A small camera tilts inside a sealed pod, and this part holds it and its servo. The pod's bore is 39 mm across and 56 mm deep from its open face, where a dome with an 18.5 mm inner radius closes it. Two M10 threaded ends stand 4 mm proud of the pod's floor, 10.5 mm above and below the axis. The camera's cradle turns on two 2 mm pins, on a level cross axis 3 mm behind the face, and reaches 12.7 mm to each side. The servo's body is 20 x 20 x 8.6 mm; its shaft lies 20 mm behind the pins, 5 mm from the body's front end, and drives a gear on the cradle with up to 18 N at the teeth. The air inside is dry. We build 30 a year.

The pod already offers everything needed to hold the carrier, so it has no screws of its own. It is 38.6 mm across and fills the depth but for 0.4 mm, so dome and floor trap it. Its 4 mm floor has two 10.3 mm holes that drop over the threaded ends and stop it turning.

Two arms run forward from the floor to the pins. They begin 13 mm off the axis, 0.3 mm outside the cradle. If one arm takes the whole 18 N, 49 mm from the floor, the bending stress is about 9 MPa, low for PA12.

The servo lies in a pocket joined to one arm, 0.1 mm larger than its body and open at the top and toward the gear. It is put in from above and glued. This mix of thin walls, arms and a pocket would take several set-ups to mill. Sintering makes it in one piece.

The part in build123d (millimetres):

```python
"""Camera carrier. About the pod's face, y aft: it lies between the dome and the pod's floor, and the two threaded ends in that floor key it."""

from build123d import *

CUT = Mode.SUBTRACT
POD_BORE = 39
POD_L = 66
POD_FLOOR = 10
POD_LEAD = -10.5
PIVOT_Y, MODULE, WHEEL_TEETH, PINION_TEETH, GEAR_X = 3, 0.8, 28, 22, (9.7, 12.7)
SERVO_Y, SERVO = PIVOT_Y + MODULE * (WHEEL_TEETH + PINION_TEETH) / 2, (20, 20, 8.6)


def rod(start, end, d):
    start, end = Vector(start), Vector(end)
    return Solid.make_cylinder(d / 2, (end - start).length, Plane(start, z_dir=end - start))


def block(x, y, z):
    """A box between two values along each axis."""
    low = [min(v) for v in (x, y, z)]
    return Solid.make_box(*(abs(b - a) for a, b in (x, y, z)), Plane(low))


POD_PORTS = [(0, POD_LEAD), (0, -POD_LEAD)]

floor, arm, y0 = POD_L - POD_FLOOR, GEAR_X[1] + 0.3, SERVO_Y - 5
with BuildPart() as carrier:
    add([block((sx * arm, sx * 20), (0.4, floor), (-5, 5)) for sx in (1, -1)])
    add([block((-20, 20), (floor - 4, floor), (-20, 20)), block((-arm, GEAR_X[0] - 1.5), (y0 - 1.5, y0 + SERVO[1] + 2), (-SERVO[2] / 2 - 2, 0))])
    add(rod((0, 0, 0), (0, floor, 0), POD_BORE - 0.4), mode=Mode.INTERSECT)
    add(block((8 - SERVO[0] - 0.1, 10), (y0 - 0.1, y0 + SERVO[1] + 0.1), (-SERVO[2] / 2, 9)), mode=CUT)
    add([rod((-20, PIVOT_Y, 0), (20, PIVOT_Y, 0), 2.2), *(rod((x, floor - 5, z), (x, floor, z), 10.3) for x, z in POD_PORTS)], mode=CUT)

result = carrier.part
```
